Behind the floating knife of a delimbing head, this piece takes the push of a coil spring, 54 mm outside, and stops the knife at both ends of its 65 mm travel. Measured from the knife's rear face and from the foot of a slot in a fixed 12 mm plate 11 mm behind it, the slot is 108 mm wide and 155 mm high with 8 mm corner radii, the knife's three M16 bolts lie 71 mm up at the centre and 33 mm up at 25 mm to each side, and the spring's axis is 58 mm back, under a fixed seat 175 mm up. A fixed wall stands 95 mm back. The spring gives 0.4 to 1.1 kN and needs about 165 mm at rest; the head's own 28 kN can drive the knife against the upper stop, in mud and frost, and 40 are needed a year.

The slot is 155 mm high and the travel 65 mm, so the block must be 90 mm high, and its own top and bottom are the stops. I mill it from solid S355, 90 mm wide, with 9 mm free on each side of the slot. On the plate's 12 mm edge, 28 kN gives 26 MPa.

The upper part is a 25 mm neck that reaches just through the plate. Below it a shelf runs back to 90 mm, 49 mm above the foot, to carry the spring. From the shelf to the fixed seat is only 126 mm, so the spring stands in a cup, 56 mm wide and 40 mm deep. That gives it 166 mm and keeps its foot from wandering; 9 mm of floor remains. A closed cup would hold water and mud, which could freeze round the lower 40 mm of the spring, about a quarter of its length. So a 20 mm hole drains it through that floor on the spring's axis, which leaves the coil's seat whole.

The upper M16 thread runs through the neck. The lower two are blind and end short of the cup.

CAD program (OpenSCAD, mm):

```openscad
// Spring block, in the head's coordinates: the knife's rear face is y = -765, with y running back from it, and the slot's foot is z = 1025.

$fn = 96;
eps = 0.01;

BOLT_D = 16;
PITCH = 2;
BOLT_DEPTH = 19;
KNIFE_BACK = -765;
KNIFE_BOLTS = [[0, 1096], [-25, 1058], [25, 1058]];
BLOCK_HALF = 45;
BLOCK_Z = [1025, 1115];
BLOCK_SHELF = 1074;
BLOCK_NECK = 25;
BLOCK_DEEP = 90;
SPRING_D = 54;
SPRING_Y = -707;
SPRING_SEAT = 40;
CUP_DRAIN = 20;


// A blind tapped hole ends in its tap drill, three pitches deeper, and the drill's point.
module blind_hole(d, length, pitch) {
    core = (d - pitch) / 2;
    deep = length + 3 * pitch;
    rotate_extrude()
        polygon([
            [0, -eps], [d / 2, -eps], [d / 2, length],
            [core, length], [core, deep], [0, deep + core / tan(59)]
        ]);
}


module through_hole(d, length) {
    translate([0, 0, -eps])
        cylinder(d = d, h = length + 2 * eps);
}


module disc(d, z0, z1) {
    translate([0, 0, z0])
        cylinder(d = d, h = z1 - z0);
}


module block(x, y, z) {
    translate([x[0], y[0], z[0]])
        cube([x[1] - x[0], y[1] - y[0], z[1] - z[0]]);
}


difference() {
    block([-BLOCK_HALF, BLOCK_HALF], [KNIFE_BACK, KNIFE_BACK + BLOCK_DEEP], BLOCK_Z);
    block([-50, 50], [KNIFE_BACK + BLOCK_NECK, KNIFE_BACK + 100], [BLOCK_SHELF, BLOCK_Z[1] + eps]);

    translate([0, SPRING_Y, 0]) {
        disc(SPRING_D + 2, BLOCK_SHELF - SPRING_SEAT, BLOCK_SHELF + eps);
        disc(CUP_DRAIN, BLOCK_Z[0] - eps, BLOCK_SHELF);  // lets water and mud out of the spring's cup
    }

    for (bolt = KNIFE_BOLTS)
        translate([bolt[0], KNIFE_BACK, bolt[1]])
            rotate([-90, 0, 0])
                if (bolt[1] < BLOCK_SHELF)
                    blind_hole(BOLT_D, BOLT_DEPTH, PITCH);
                else
                    through_hole(BOLT_D, BLOCK_NECK);
}
```
